Design the underside of a pool robot's battery pack, which the owner can unscrew from the belly. It closes a case full of lithium cells for good, watertight at 4 m.

Datum: middle of the case's front edge, on your top face; y runs back. The case's rim is 185 × 108.5 mm outside, with 4 mm corners and a 2.5 mm wall. The cell block, 178 mm wide with its lower side edges rounded to 7 mm, stands on you with its two ends only, from y 4.3 to 15.5 and from 60.5 to 71.7; they also support the case's roof. A circuit board lies 8 mm up, with holes for 2.9 mm screws at x -64 and 12, y 90.5.

The belly lies level with your top face, 17 mm above the pool floor; keep 11 mm free. Its opening leaves 2.1 mm round the case's rim. Its pilots for 3.5 mm screws, heads 2.9 mm high, are at x ±103.5, y 14.5 and 94.5. The pack's plug enters a fixed socket, so the pack must be able to shift 0.5 mm.

A failing cell mustn't set the part alight. 30,000 a year.

The pack is closed once and never opened, so I bond it. Two lips, 4 mm high, form a groove round the rim, and the case stands in it in a bed of adhesive with 0.15 mm on each side. That seals better over the years than a gasket here and needs no screws of its own. The resin is flame-retardant ABS, which bonds well.

A failing cell gives off litres of gas, and the closed pack has less than half a litre of free room. Without a way out, two litres would raise its pressure by more than 4 bar, ten times the water's at 4 m, and burst it. So the plate has a 12.2 mm hole midway between the board bosses, for a bought M12 one-way valve that opens outward at 0.2 bar. Water presses it shut, and warming the pack from 20 to 60 °C adds only 0.14 bar. Its flange, with a sealing ring, stands at most 3.5 mm below the plate. Its nut goes on inside before the board does, and the valve stands at most 6 mm high there, which leaves 2 mm for the board's solder joints. A test with a cell driven to failure must still show that the valve passes the gas fast enough.

At 4 m the water pushes up with 0.04 MPa × 185 × 108.5 mm, about 800 N. The cell block passes most of it on to the roof. Between the block's two ends the 2.5 mm plate spans 45 mm freely and sees at most 10 MPa; under the board the span is 34 mm, and the 6 MPa there about double at the edge of the valve's hole, still under a third of the resin's strength.

The plate reaches past the case to four 4.5 mm holes, which give the screws 0.5 mm of float. Plate and heads leave 11.6 mm to the floor, and the valve leaves 11 mm.

A low rib behind the cell block stops it endwise. Lips, rib and board bosses all stand in one mould half.

The model, in CadQuery:

```python
"""Battery tray. The middle of the case's front edge, on the tray's top face, is at (0, -106.5, 17); z = 0 is the pool floor."""

import math
import cadquery as cq

WALL = 2.5
DRAFT = 1  # degrees, on the lips and the rib
FINE_DRAFT = 0.6  # on the bosses and their pilots
SIDES = (-1, 1)
FLOOR_Z = 17
CELL_L = 65
CELL_Y = -101
HOLDER_LIP = 1.2
PACK = (-92.5, 92.5, -106.5, 2, 4)
PACK_SCREWS, PACK_FLOAT = [(x, y) for x in (-103.5, 103.5) for y in (-92, -12)], 0.5  # the pack follows its plug this far
PACK_LIP, PACK_LIP_H, BOND_LINE = 1.3, 4, 0.15
PACK_BOARD_AT = (-26, -16, 25)
PACK_HOLES = 38
VALVE_HOLE = 12.2  # for an M12 one-way valve that lets a failing cell's gas out
MEDIUM = (3.5, 2.7, 3.9, 7, 6.6, 2.9)
SMALL = (2.9, 2.2, 3.2, 6, 5.5, 2.4)


def slope(degrees):
    return math.tan(math.radians(degrees))


pack_l, pack_w = PACK[1] - PACK[0], PACK[3] - PACK[2]
pack_y = (PACK[2] + PACK[3]) / 2


def outline(grow):
    """The case's outline, moved outward by grow."""
    return (
        cq.Sketch()
        .rect(pack_l + 2 * grow, pack_w + 2 * grow)
        .vertices()
        .fillet(max(PACK[4] + grow, 0.2))
    )


def prism(low, high):
    """The case's outline over the lip's height, grown by low at the floor and by high at the top."""
    return (
        cq.Workplane("XY", origin=(0, pack_y, FLOOR_Z))
        .placeSketch(outline(low), outline(high).moved(cq.Location((0, 0, PACK_LIP_H))))
        .loft(ruled=True)
    )


def pack_lip(inner):
    """A lip on the tray, that far outside the case's wall."""
    lean = PACK_LIP_H * slope(DRAFT)
    outer = inner + PACK_LIP
    return prism(outer, outer - lean).cut(prism(inner, inner + lean))


x, y, z = PACK_BOARD_AT
stop = CELL_Y + CELL_L + HOLDER_LIP + 0.15
board_screws = [(x + s * PACK_HOLES, y) for s in SIDES]
floor = cq.Workplane("XY", origin=(0, 0, FLOOR_Z))

tray = (
    cq.Workplane("XY", origin=(0, pack_y, FLOOR_Z))
    .rect(2 * (PACK_SCREWS[-1][0] + 6), pack_w + 2 * 4.5)
    .extrude(-WALL)
    .edges("|Z")
    .fillet(6)
    .copyWorkplane(floor)
    .pushPoints(PACK_SCREWS)
    .hole(MEDIUM[0] + 2 * PACK_FLOAT)
    .copyWorkplane(floor)
    .pushPoints([(x, y)])  # midway between the board's bosses
    .hole(VALVE_HOLE)
)

# the case's rim stands between the lips, in a bed of adhesive
tray = tray.union(pack_lip(BOND_LINE)).union(pack_lip(-WALL - BOND_LINE - PACK_LIP))

bosses = (
    cq.Workplane("XY", origin=(0, 0, FLOOR_Z))
    .pushPoints(board_screws)
    .circle(SMALL[3] / 2 + (z - FLOOR_Z) * slope(FINE_DRAFT))
    .extrude(z - FLOOR_Z, taper=FINE_DRAFT)
)

# holds the cells endwise
rib = (
    cq.Workplane("XY", origin=(0, stop + 1.8 / 2, FLOOR_Z))
    .rect(160, 1.8)
    .extrude(3, taper=DRAFT)
)

# the cored holes that the board's screws cut their threads in
pilot_depth = 8.6
pilots = (
    cq.Workplane("XY", origin=(0, 0, z - pilot_depth))
    .pushPoints(board_screws)
    .circle((SMALL[1] + 0.1) / 2 - pilot_depth * slope(FINE_DRAFT))
    .extrude(pilot_depth + 0.1, taper=-FINE_DRAFT)
)

result = tray.union(bosses).union(rib).cut(pilots)
```
